Please design the first lens of a 120 GHz radar head. The radar chip's antenna is a point source on the axis, 37 mm above the lens's seat, which is our datum.

The seat is a 2 mm thick shelf with an Ø37 hole, at the bottom of an Ø40.4 bore. A ring with an Ø34.6 hole will press on the lens from above. A second lens, 46.6 mm in clear width, has its rim 88.5 mm below the seat. The beam should leave your lens spreading just enough to fill it. Below the shelf there is free space down to the second lens.

The wavelength is 2.5 mm. The lens sits indoors, carries no load and mustn't absorb much of the signal. 50 a year.

The lens must gather a wide cone and send it on nearly parallel. PTFE absorbs little at 120 GHz, has a refractive index of about 1.43 and turns well from rod, so 50 a year need no mould.

The rim is Ø40 and 4.5 mm thick, with 0.4 mm of play in the bore. The body below is Ø36.6 and passes through the shelf's Ø37 hole. A straight land of 3.6 mm takes it clear of the 2 mm shelf before the curve begins.

The upper face is flat: it gives the ring an even bearing and leaves one curve to cut. The lower face does the focusing. It bulges 8.4 mm, with a vertex radius of 22.0 mm and a conic constant of −0.5; a plain sphere would bend the outer rays wrongly.

The beam leaves spreading by about 3.4°, from 18.3 mm in radius to 23.3 mm at the second lens. The pattern is still to be measured.

The model, in OpenSCAD:

```openscad
// Collimator. PTFE, with a flat rim; z = 0 under the rim. The upper face is flat or spherical; the lower one is aspheric, on a short straight land.

$fn = 96;

d = 40;
clear = 36.6;
edge = 4.5;
sag = 8.4;
conic = -0.5;
land = 3.6;
steps = 48;

r = clear / 2;
tip = -land - sag;

// A face's radius at its vertex.
function lens_radius(sag, conic = 0) = (r ^ 2 + (1 + conic) * sag ^ 2) / (2 * sag);

// The lower face's height over its vertex, at radius x.
function asphere(x, vertex) = x ^ 2 / (vertex + sqrt(vertex ^ 2 - (1 + conic) * x ^ 2));

module profile() {
    vertex = lens_radius(sag, conic);
    polygon(concat(
        [for (k = [0:steps]) let (x = r * k / steps) [x, tip + asphere(x, vertex)]],
        [[r, 0], [d / 2, 0], [d / 2, edge], [0, edge]]
    ));
}

rotate_extrude() profile();
```
